A quarter-turn faucet supplies pure water for rinsing wafers. This barrel lies across its upright body and houses the plug. Distances count forward from the water's upright axis.
- Body: polypropylene, 35 mm in diameter, cross bore 24.1 mm.
- Plug: 17.8 mm, pushed in from the front, with 2 mm O-rings in grooves of 14.5 mm root at −12 and +12 mm. From 25 mm on it is 19.7 mm thick; its knob starts at 40 mm.
- Seat: a ring 13.8 mm across, dropped in from above once the barrel is fixed. It bears on the plug from below.
- A 4 mm pin in the plug at 30 mm reaches 15 mm from the plug's axis. It points down when shut and must stop after 90 degrees, to the right seen from the front.
- Water at 3 bar, peaks of 4; acid fumes outside, 15 to 40 °C.
- No bare metal in the water.
- 20 a year.

The plug's O-rings need a round, smooth bore, so the barrel is turned from polypropylene rod and reamed to 18 mm, which squeezes them by 12.5%. PP welds to the body and keeps metal out of the water.

Inside the body the barrel is 24 mm across, with 3 mm of wall: at 4 bar that is 0.4 x 9 / 3 = 1.2 MPa. In front, a 30 mm collar stops against the body and sets the depth.

A 14.5 mm hole goes through both walls. The seat drops through the upper one and stands in the lower. The rear O-ring has to cross this hole on its way in. It springs out by up to 0.25 mm there, and sharp edges could cut it, so the hole's edges in the bore are rounded to 0.5 mm before the barrel is welded in.

The stop slot, 4.4 mm wide, is milled a quarter of the way round the collar, so its ends stop the pin at 0 and 90 degrees. Its edges could cut the O-rings on their way in. There the bore is 20 mm, wider than the rings' 18.5 mm, and it narrows to 18 mm only behind the slot, over a 3 mm taper.

The part in FreeCAD (millimetres):

```python
"""Faucet barrel; z runs forward from the water's upright axis and y runs up, so FORE points down here."""

import FreeCAD as App
import Part
from FreeCAD import Vector

FORE = Vector(0, -1, 0)
FAUCET_D = 35
BARREL_D = 30
BARREL_REAR = -20
BARREL_FRONT = 40
BARREL_NECK = 24
PLUG_D = 18
STOP_PIN = 4
STOP_PIN_AT = 30
JOURNAL_D, JOURNAL_AT = 20, 24  # wider than the plug's rings, so that they pass the stop slot unhurt
STOP_SLOT = (-STOP_PIN / 2, 20, STOP_PIN_AT - (STOP_PIN + 0.4) / 2, STOP_PIN_AT + (STOP_PIN + 0.4) / 2)  # a quarter of the way round the barrel's underside
SEAT_D = 14
PORT_EDGE = 0.5  # radius of the port's edges in the bore, which the rear O-ring crosses


def slot(area, y0, y1):
    """A slot with round ends over (x0, x1, z0, z1), from y0 to y1."""
    x0, x1, z0, z1 = area
    r = (z1 - z0) / 2
    z = (z0 + z1) / 2
    a, b = Vector(x0 + r, y0, z0), Vector(x1 - r, y0, z0)
    c, d = Vector(x1 - r, y0, z1), Vector(x0 + r, y0, z1)
    outline = Part.Wire([
        Part.LineSegment(a, b).toShape(),
        Part.Arc(b, Vector(x1, y0, z), c).toShape(),
        Part.LineSegment(c, d).toShape(),
        Part.Arc(d, Vector(x0, y0, z), a).toShape(),
    ])
    return Part.Face(outline).extrude(Vector(0, y1 - y0, 0))


def turn(*profile):
    """Revolves a closed profile of (diameter, z) about z."""
    points = [Vector(d / 2, 0, z) for d, z in profile]
    section = Part.Face(Part.makePolygon(points + points[:1]))
    return section.revolve(Vector(0, 0, 0), Vector(0, 0, 1), 360)


BARREL_PORT = Part.makeCylinder((SEAT_D + 0.5) / 2, BARREL_NECK, Vector(0, BARREL_NECK / 2, 0), FORE)

part = turn((PLUG_D, BARREL_REAR), (BARREL_NECK - 2, BARREL_REAR), (BARREL_NECK, BARREL_REAR + 1), (BARREL_NECK, FAUCET_D / 2), (BARREL_D, FAUCET_D / 2),
            (BARREL_D, BARREL_FRONT), (JOURNAL_D, BARREL_FRONT), (JOURNAL_D, JOURNAL_AT), (PLUG_D, JOURNAL_AT - 3))
part = part.cut(BARREL_PORT)
port_edges = [edge for edge in part.Edges  # where the port meets the bore, above and below
              if all(abs(v.Z) < SEAT_D and abs(Vector(v.X, v.Y, 0).Length - PLUG_D / 2) < 0.01 for v in edge.Vertexes)]
part = part.makeFillet(PORT_EDGE, port_edges)
part = part.cut(slot(STOP_SLOT, STOP_PIN / 2, -BARREL_D))

result = part.removeSplitter()
Part.show(result)
```
